This part shuts a belt clamp and lets the belt be tightened; 300 a year. Datum: above the clamp's middle, on the carriage's underside; x toward the pull, z up.

- The clamp is 110 × 45. The belt, 32 wide, has its back at z −6.75 and needs 0.2 of squeeze. Beside it, ledges at z −12.75 reach from y ±16 to ±22.5.
- M4 screws into the clamp at x −45, −12 and 39, y ±19; heads below z 0.
- M5 screws pass down from the carriage at x −2 and 28, y ±19.
- Two M5 screws along x, at y ±11, z 5, draw the part toward −x, against up to 2,585 N. They lie in pockets 11 wide and 10.5 high, open below.
- Guide blocks stand at y ±23. From x 49 outward, stop lugs leave only 39 between them.

The part slides 10 mm along the carriage when the belt is tightened.

The belt must be squeezed by a set amount, however hard the screws are turned. So the plate stands on the clamp's ledges with two legs, metal on metal, and a channel 5.8 deep between them presses the belt's back by 0.2. The channel is 38 wide. Overall thickness is 12.75, from the carriage to the ledges.

The M4 heads sink 4.5, which keeps the top flat for sliding. The M5 screws pass through notches open to the side.

Two lugs, 8 long, 9 wide and 10 high, rise into the carriage's pockets. Each takes 1,293 N at 5 mm above its root: 1,293 × 5/(9 × 8²/6) = 67 MPa, about a quarter of the yield of 6061-T6. Pulling with two screws, one each side of the middle, keeps the clamp straight.

At 107 long it ends 3 short of the clamp at the outer end, and 7 mm chamfers on that nose let it pass between the stop lugs. It is milled from block and anodised.

The model, in OpenSCAD:

```openscad
// Tension plate. Two screws through its lugs draw it toward the carriage's middle.

$fn = 96;
eps = 0.01;

SIDES = [-1, 1];
BEAM_H = 80;
BLOCK_H = 28;
BELT_PITCH = 10;
BELT_BACK = 2;
TOOTH_H = 2.5;
PULLEY_D = 68.2;
PULLEY_GAP_DEPTH = 2.35;
BELT_WRAP_D = PULLEY_D + 2 * (TOOTH_H - PULLEY_GAP_DEPTH);  // at the roots of the belt's teeth
AXLE_Z = 65;
CARRIAGE_Z = BEAM_H + BLOCK_H;
CLAMP_TEETH = 11;  // as many as mesh on a pulley: they bear 2590 N, and the tight run pulls 2360 at full thrust
CLAMP_L = CLAMP_TEETH * BELT_PITCH;
CLAMP_W = 45;
CLAMP_Z = AXLE_Z + BELT_WRAP_D / 2;
BELT_GAP = BELT_PITCH;  // between the ends of the taut belt, before its 2.2 of stretch
BELT_SLACK = 4;  // the tensioner's screws stand so far from the slots' outer ends, as slack to fit the belt
CLAMP_X = (CLAMP_L + BELT_GAP + BELT_SLACK) / 2;
CLAMP_SLOT_X = [55, 85];
CLAMP_HOLE_Y = 19;
CLAMP_TRAVEL = 10;
CLAMP_HOLES = [for (x = CLAMP_SLOT_X, side = SIDES) [x + CLAMP_TRAVEL / 2 - CLAMP_X, side * CLAMP_HOLE_Y]];
GRIP_CLEARANCE = 4.5;  // M4
GRIP_COUNTERBORE = 8;
GRIP_SINK = 4.5;
GRIP_HOLES = [for (x = [-45, -12, 39], side = SIDES) [x, side * CLAMP_HOLE_Y]];
LEDGE_DEPTH = 4;
BELT_SQUEEZE = 0.2;
SCREW_NOTCH_W = 6;
COVER_L = CLAMP_L - 3;
COVER_T = CARRIAGE_Z - CLAMP_Z + LEDGE_DEPTH;
COVER_NOSE = 7;
COVER_END = COVER_L - CLAMP_L / 2;
CHANNEL_W = 2 * CLAMP_HOLE_Y;
CHANNEL_DEPTH = LEDGE_DEPTH + BELT_BACK - BELT_SQUEEZE;
LUG_L = 8;
LUG_W = 9;
LUG_H = 10;
TENSION_CLEARANCE = 5.5;  // M5
TENSION_Y = 11;
TENSION_Z = 5;

// Slots from the holes out through the cover's long sides, cut down from z = 0.
module side_slots(holes, width, depth) {
    for (p = holes)
        translate([0, 0, -depth])
            linear_extrude(depth + eps)
                hull()
                    for (y = [CLAMP_HOLE_Y, CLAMP_W - CLAMP_HOLE_Y])
                        translate([p[0], sign(p[1]) * y])
                            circle(d = width);
}

// z = 0 lies under the carriage; the channel takes the belt's back, and the nose passes between the stop lugs.
module clamp_cover() {
    difference() {
        translate([0, 0, -COVER_T])
            linear_extrude(COVER_T)
                polygon([
                    [COVER_END - COVER_L, -CLAMP_W / 2],
                    [COVER_END - COVER_NOSE, -CLAMP_W / 2],
                    [COVER_END, -CLAMP_W / 2 + COVER_NOSE],
                    [COVER_END, CLAMP_W / 2 - COVER_NOSE],
                    [COVER_END - COVER_NOSE, CLAMP_W / 2],
                    [COVER_END - COVER_L, CLAMP_W / 2]
                ]);
        translate([-CLAMP_L / 2 - eps, -CHANNEL_W / 2, -COVER_T - eps])
            cube([CLAMP_L + 2 * eps, CHANNEL_W, CHANNEL_DEPTH + eps]);
        side_slots(CLAMP_HOLES, SCREW_NOTCH_W, COVER_T + eps);
        side_slots(GRIP_HOLES, GRIP_COUNTERBORE, GRIP_SINK);
        for (p = GRIP_HOLES)
            translate([p[0], p[1], -COVER_T - eps])
                cylinder(d = GRIP_CLEARANCE, h = COVER_T + 2 * eps);
    }
}

module lug() {
    difference() {
        translate([-LUG_L / 2, -LUG_W / 2, -eps])
            cube([LUG_L, LUG_W, LUG_H + eps]);
        translate([0, 0, TENSION_Z])
            rotate([0, 90, 0])
                cylinder(d = TENSION_CLEARANCE, h = LUG_L + 2 * eps, center = true);
    }
}

union() {
    clamp_cover();
    for (side = SIDES)
        translate([COVER_END - LUG_L / 2, side * TENSION_Y, 0])
            lug();
}
```
